This part turns at about 6,000 rpm on the end of a hollow stainless shaft and feeds air and disinfectant into two opposite 3 mm nozzle tubes with M3 threads, whose tips sweep a circle of about 80 mm. Measured from the rear face of the shaft's housing, the shaft's M8 × 1 thread runs from 31.5 mm, where the last bearing's inner ring ends, to 41 mm; the housing ends at 35 mm, with a circlip inside it that leaves an 11.8 mm opening. A deck 31 mm above the axis reaches forward to 44 mm, and another rotor's nozzles pass at 80 mm; ten are needed a year.

The nozzle tubes sweep 40 mm from the axis and the deck is only 31 mm above it, so they must turn ahead of the deck's edge and behind the other rotor. I put them at 67.5 mm, on a 16 mm neck that carries the head forward; its front face is at 73 mm.

An 11 mm boss passes through the circlip and clamps the bearing's inner ring, and the neck starts at 36 mm, 1 mm clear of the housing. Beyond the shaft's thread, a 7 mm bore leads to the two cross holes.

The head is 20 mm round with two lugs, 9 mm wide and 32 mm over both. They give the M3 threads 6 mm of length and the lock nuts a flat seat, with little mass far out. Brass doesn't seize on the stainless threads of shaft and tubes, and C360 cuts very freely. The piece is turned and tapped from bar, then the lugs are milled.

The model, in build123d:

```python
"""Spinner head."""

from math import acos, cos, radians, sin, tan
from types import SimpleNamespace
from build123d import *

PITCH = {3: 0.5, 4: 0.7, 5: 0.8, 6: 1}
B698 = (8, 19, 6)
CLIP19 = SimpleNamespace(t=1, groove=20, slot=1.1, lug=4.1, back=2.2, gap=4.5, eye=2)
SPINNER = SimpleNamespace(steps=[(31, 35)], length=35, bevel=2.5, cap_d=25, cap_disc=22, cap_thread=16, cap_l=7, seal=(6, 12, 4), seal_z=10, bearing=B698, bearing_z=19.5,
                          rooms=[(16, 16)], seats=[(11, 17)], clip=CLIP19, boss=11, bore=3.1, key=3, shaft_end=41, weep=(2, 270, 17.5))
SHAFT_PITCH = 1
HEAD_NECK = 16
HEAD_FROM = 62
HEAD_END = 73
HEAD_D = 20
LUG_W = 9
LUG_R = 16


def polar(r, angle):
    return r * cos(radians(angle)), r * sin(radians(angle))


def contour(corners):
    """Lines and arcs (start, end, radius) through corners (x, y) or (x, y, c): c > 0 chamfers the corner, c < 0 rounds it. An arc that turns left has a positive radius."""
    points, out = [Vector(c[0], c[1]) for c in corners], []
    here = points[0]
    for before, corner, after, given in zip(points, points[1:], points[2:], corners[1:]):
        size = given[2] if len(given) > 2 else 0
        u, v = (corner - before).normalized(), (after - corner).normalized()
        back = size if size >= 0 else -size * tan(acos(u.dot(v)) / 2)
        out += [(here, corner - u * back, 0), (corner - u * back, corner + v * back, 0 if size >= 0 else -size if u.cross(v).Z > 0 else size)]
        here = corner + v * back
    return [((a.X, a.Y), (b.X, b.Y), r) for a, b, r in [*out, (here, points[-1], 0)] if (a - b).length > 1e-6]


def shape(corners, plane=Plane.XY):
    """The closed sketch through these corners."""
    with BuildSketch(plane) as sketch:
        with BuildLine():
            for a, b, r in contour([*corners, corners[0]]):
                RadiusArc(a, b, -r) if r else Line(a, b)
        make_face()
    return sketch.sketch


def radii(corners):
    return [(c[0] / 2, *c[1:]) for c in corners]


def section(outside, inside=()):
    """Half the section of a turned piece. Both lists run toward +z, with corners (diameter, z) or (diameter, z, chamfer)."""
    inside = inside or [(0, outside[0][1]), (0, outside[-1][1])]
    back = [c for c in inside[::-1] if c[:2] not in (outside[0][:2], outside[-1][:2])]
    return shape(radii([((inside[0][0] + outside[0][0]) / 2, outside[0][1]), *outside, *back]), Plane.XZ)


def hole(at, along, d, depth, **more):
    return dict(at=tuple(at), along=tuple(along), d=d, depth=depth, **more)


def tapped(at, along, size, length, pitch=None, depth=None):
    """A thread of that length, in a hole drilled to the given depth, or else three pitches deeper than the thread."""
    pitch = pitch or PITCH[size]
    return hole(at, along, round(size - pitch, 1), depth or round(length + 3 * pitch, 1), tap=size, tap_depth=length, pitch=pitch)


def drills(holes):
    """What the drills, taps and countersinks take away."""
    cutters = []
    for h in holes:
        plane, r = Plane(origin=h["at"], z_dir=h["along"]), h["d"] / 2
        cutters += [Solid.make_cylinder(r, h["depth"], plane), Solid.make_cone(r, 0, r * tan(radians(31)), plane.offset(h["depth"]))]
        if "tap" in h:
            cutters.append(Solid.make_cylinder(h["tap"] / 2, h["tap_depth"], plane))
        if "countersink" in h:
            cutters.append(Solid.make_cone(h["countersink"] / 2, 0, h["countersink"] / 2, plane))
    return cutters


def point(d):
    """The length of a drill's point."""
    return d / 2 * tan(radians(31))


def inward(r, angle, z):
    """Where a radial hole starts, and its direction."""
    return (*polar(r, angle), z), (*polar(-1, angle), 0)


def clip_z(u):
    return u.bearing_z + 2 * u.bearing[2]


def hub_bore(u, to):
    """The shaft's thread, and the drilled room beyond it that feeds the arms."""
    d = u.bearing[0]
    return [(d, clip_z(u)), (d, u.shaft_end + 2), (d - SHAFT_PITCH, u.shaft_end + 2), (d - SHAFT_PITCH, to), (0, to + point(d - SHAFT_PITCH))]


SPINNER_PLANE = (HEAD_FROM + HEAD_END) / 2
SPINNER_HEAD = ([(SPINNER.boss, clip_z(SPINNER)), (SPINNER.boss, SPINNER.length + 1), (HEAD_NECK, SPINNER.length + 1, 0.4), (HEAD_NECK, HEAD_FROM), (2 * LUG_R + 2, HEAD_FROM), (2 * LUG_R + 2, HEAD_END)],
                [*hub_bore(SPINNER, 69), (0, HEAD_END)])
SPINNER_HEAD_HOLES = [tapped(*inward(LUG_R, a, SPINNER_PLANE), 3, 6, depth=14) for a in (0, 180)]


def head_outline():
    with BuildSketch() as outline:
        Circle(HEAD_D / 2)
        Rectangle(2 * LUG_R, LUG_W)
        fillet([v for v in outline.vertices() if abs(v.X) < HEAD_D / 2], 4)
    return outline.sketch


with BuildPart() as head:
    revolve(section(*SPINNER_HEAD), Axis.Z)
    extrude(head_outline(), amount=HEAD_END, mode=Mode.INTERSECT)
    add(drills(SPINNER_HEAD_HOLES), mode=Mode.SUBTRACT)

result = head.part
```
